The quadcopter holds its height by air pressure, and gusts from its own rotors upset the reading. Please design a cover that calms the air at the sensor but lets slow pressure changes through.

The sensor is soldered on the flight board. It is 2.5 mm wide, 2 mm long and 1 mm high, with its port in the top. Measured from the sensor's middle across its width, a switch stands 3.5 mm away on one side and the board's edge 3.8 mm on the other. There is about 6 mm of free height above the board.

The cover must stay put through falls of 1.5 m, and nothing may clog the port. It is fitted by hand. Quantity: 200,000 a year.

Open-cell foam does this by itself: air seeps through it slowly and gusts die out in the cells.

The piece is a small arch, die cut from 3 mm sheet and stood on edge over the sensor. Cut this way, the notch for the sensor comes with the outline, and no second operation is needed. The notch is 2.8 mm wide and 1 mm high, so the foam lies on the sensor's lid and covers the port with 3 mm of foam above it. The sheet's 3 mm also covers the sensor's 2 mm length with half a millimetre to spare at each end.

Overall it is 6.4 mm wide, which leaves 0.3 mm to the switch, and 4 mm high. The two feet are 1.8 mm wide. Only they are glued to the board, so no adhesive comes near the port.

The part in build123d (millimetres):

```python
"""Barometer foam, lying flat as it is cut: x runs across the sensor from its middle, y up from the board, and z through the sheet, along the sensor's length."""

from build123d import *

BARO_BODY = (2.5, 2, 1)
FOAM_T, FOAM = 3, [(1.4, BARO_BODY[2], 0.1), (1.4, 0, 0.3), (3.2, 0, 0.3), (3.2, 4, 0.8)]  # half of an arch that lies on the barometer's lid


def both_sides(half):
    return [*half, *((-x, *rest) for x, *rest in reversed(half))]


def shape(corners):
    """A face through corners (x, y) or (x, y, radius)."""
    with BuildSketch(mode=Mode.PRIVATE) as outline:
        turn = sum(a[0] * b[1] - a[1] * b[0] for a, b in zip(corners, [*corners[1:], corners[0]]))
        Polygon(*[c[:2] for c in (corners if turn > 0 else corners[::-1])], align=None)
        for x, y, radius in (c for c in corners if len(c) > 2 and c[2]):
            fillet(outline.vertices().sort_by_distance((x, y, 0))[0], radius)
    return outline.sketch


with BuildPart() as foam:
    with BuildSketch():
        add(shape(both_sides(FOAM)))
    extrude(amount=FOAM_T)

result = foam.part
```
